The end of an air-driven pump carries six steel studs and nuts that acid vapour would attack. A cover has to shield them.

Datum: the pump's flat end face, 176 mm in diameter.
- Six M5 studs on a 157 mm circle. The nuts, 8 mm across flats, stand 1.6 mm proud and the stud tips 3 mm. They lie in pockets that reach from radius 70.75 to 86.25 mm.
- A proximity sensor with an M12 shank screws into the centre of the end wall, which is 21 mm thick. The shank is 28 mm long under a 24 mm hexagon, and must end 1 mm inside the chamber, which holds air at up to 0.45 MPa. An O-ring seals the shank, in a recess in the end face 15.2 mm wide and 2.8 mm deep. The recess is open toward the cover, which has to keep the ring in.
- No screws of its own, please: the nuts are checked at service.
- Splashes and vapour of dilute HF and HCl, up to 60 °C. The only pressure on it is that of the air behind the O-ring.
- 160 a year.

The sensor already has to be screwed in at the centre, so it can clamp the cover too. That fixes the thickness: 28 mm of shank, less 21 mm of wall and 1 mm of projection, leaves 6 mm. Removing one sensor then bares all six nuts. It also opens the chamber, so the pump's air must be shut off and vented first.

The cover is a PP disc, turned from a slice of bar to the pump's 176 mm, with a 12.5 mm hole for the shank. A ring groove in its underside, cut 11 mm wide and 4 mm deep on the studs' circle, takes the nuts. It clears the stud tips by 1 mm, and the nuts are 9.2 mm across corners. A ring needs no turning to line up, as six separate pockets would.

Outside the groove a 4 mm rim remains. It reaches past the nut pockets and closes on the end face beyond them. The outer edge is rounded at 5 mm.

Round the hole, the flat underside closes the O-ring's recess. Air at 0.45 MPa pushes the ring outward with 31 N, and the sensor's hexagon backs the cover there.

The model, in CadQuery:

```python
"""Pump cover. It keeps the vapour off the studs and nuts; the stroke sensor clamps it to the end case."""

import cadquery as cq

PUMP_D = 176
STUD_R = 78.5
SENSOR_THREAD = (12, 1)
COVER_T, COVER_R, NUT_GROOVE_W, NUT_GROOVE_DEEP = 6, 5, 11, 4


def groove(outer, inner, z0, z1):
    """The ring to cut, between two diameters and two heights."""
    return (
        cq.Workplane("XY", origin=(0, 0, z0))
        .circle(outer / 2)
        .circle(inner / 2)
        .extrude(z1 - z0)
    )


outer, hole = PUMP_D / 2, SENSOR_THREAD[0] / 2 + 0.25
result = (
    cq.Workplane("XY")
    .circle(outer)
    .extrude(COVER_T)
    .faces(">Z")
    .edges()
    .fillet(COVER_R)
    .faces(">Z")
    .workplane(origin=(0, 0, COVER_T))
    .hole(2 * hole)
    .cut(groove(2 * STUD_R + NUT_GROOVE_W, 2 * STUD_R - NUT_GROOVE_W, 0, NUT_GROOVE_DEEP))
)
```
